We need the front cross member of a small paint trailer's chassis, ten a year. Two side rails, 50 mm square, meet its rear face with their centrelines 347 mm either side of the trailer's midline, and the 50 mm wide drawbar passes under it on the midline. At each front corner of the tank a stop stands on its top face, reaching out to 433 mm from the midline and 37 mm forward of the member's rear face; in hard braking each stop pushes forward with 900 N, up to 80 mm above that top face. The tank's floor also rests on the member's rear edge, with up to 1,000 N in a jolt. The chassis lives outdoors in rain, mud and paint.

The rails are 50 mm square, so I take 50 mm box section here too: the top and bottom faces run level and the joints are plain butts. It is sawn to 900 mm, which carries it 17 mm past each tank stop and leaves room for the weld round the stop's outer corner.

Braking twists it. 900 N at 105 mm above the tube's middle is 95 N m, and in a 2 mm wall that makes about 10 MPa. The tank's 1,000 N at mid-span of 644 mm adds about 30 MPa of bending. Strength therefore doesn't set the wall; 2 mm is simply comfortable to weld.

The welded chassis is galvanised whole. Nothing covers this tube's ends, so zinc and air pass straight through and the tube needs no vent holes. The ends can be plugged after the bath. With no holes at all, the piece is a plain saw cut in S235.

CAD program (build123d, mm):

```python
"""Front member. It lies along z from its left end, with x forward and y up; the trailer's midline is at z = 450."""

from typing import NamedTuple
from build123d import *

UP = (0, 0, 1)
RIGHT = (1, 0, 0)
TUBE = 50
TUBE_R = 4
FRONT_HALF = 450


class Section(NamedTuple):
    """A length of steel box section along z. holes: (z, face, diameter, through both walls); bevels: of its two ends."""

    length: float
    wall: float
    holes: list
    width: float = TUBE
    bevels: tuple = (0, 0)


FRONT_MEMBER = Section(2 * FRONT_HALF, 2, [])


def rod(start, direction, d, length, mode=Mode.ADD):
    """Adds a round bar, or cuts a bore, in the part that is being built."""
    add(Solid.make_cylinder(d / 2, length, Plane(start, z_dir=direction)), mode=mode)


def bore(start, direction, d, length):
    rod(start, direction, d, length, Mode.SUBTRACT)


section = FRONT_MEMBER

with BuildPart() as tube:
    with BuildSketch(Plane.XY.offset(-TUBE)):
        RectangleRounded(section.width, TUBE, TUBE_R)
        RectangleRounded(section.width - 2 * section.wall, TUBE - 2 * section.wall, TUBE_R - section.wall, mode=Mode.SUBTRACT)
    extrude(amount=section.length + 2 * TUBE)
    for z, bevel, keep in zip((0, section.length), section.bevels, (Keep.TOP, Keep.BOTTOM)):
        split(bisect_by=Plane((0, 0, z), RIGHT, Vector(UP).rotate(Axis.X, bevel)), keep=keep)
    for z, face, d, through in section.holes:
        bore(Vector(face) * TUBE + (0, 0, z), -Vector(face), d, 2 * TUBE if through else TUBE)

result = tube.part
```
